To empty the spill tray, the user takes hold of one plug at the front of the shaker and pulls. That pull must first draw the drain's spout 36 mm out of the cabinet, over a dish, and only then release the plug. No tools.

The spout is a tube of 20 mm outside and 16.2 mm bore. Its mouth stands 1.5 mm in front of the panel, level with the face of a 30 mm grommet round it, and is chamfered over the first 1.5 mm. A fixed tube begins inside the bore, 15.5 mm behind the mouth. The spout slides on a greased O-ring 13.5 × 1.5, squeezed by 13 %, and moves at about 6 N, an estimate to be tested. Use the same size of ring.

Liquid stands at most 44 mm above the axis, which pushes with less than 0.1 N. It may be culture, water or mild detergent, at up to 65 °C. Quantity: 400 a year.

Friction decides the order of movement, so the plug's ring must grip harder than the spout's. A groove root of 14 mm leaves (16.2 - 14) / 2 = 1.1 mm for the 1.5 mm ring. That is a squeeze of 27 %, twice the spout's, and this ring is not greased. The liquid's pressure needs no further hold.

The stem is 16 mm across and 14 mm long, so it ends 1.5 mm before the fixed tube. The ring sits 9 mm behind the cap, well past the mouth's chamfer, and a 1 mm chamfer leads the stem in.

The cap is 38 mm across and 5 mm thick. At first only its edge can be gripped, which is enough for the spout's 6 N. Once the spout is out, the cap stands 9 mm proud of it all round, and fingers can pull from behind.

I turn it from acetal rod, which slides well and stands water and mild detergent.

The model, in CadQuery:

```python
"""Drain plug."""

import cadquery as cq

DRAIN_D = 16
PLUG_D, PLUG_T, PLUG_STEM, PLUG_L = 38, 5, DRAIN_D, 14
SEAL_W = 2.1
SEAL_AT = 9
SEAL_ROOT = 14

r, s, g = PLUG_D / 2, PLUG_STEM / 2, SEAL_ROOT / 2
a, b = SEAL_AT - SEAL_W / 2, SEAL_AT + SEAL_W / 2

result = (
    cq.Workplane("XZ")
    .polyline([
        (0, -PLUG_T), (r - 1.5, -PLUG_T), (r, 1.5 - PLUG_T), (r, 0),
        (s, 0), (s, a), (g, a), (g, b), (s, b),
        (s, PLUG_L - 1), (s - 1, PLUG_L), (0, PLUG_L),
    ])
    .close()
    .revolve(360, (0, 0, 0), (0, 1, 0))
)
```
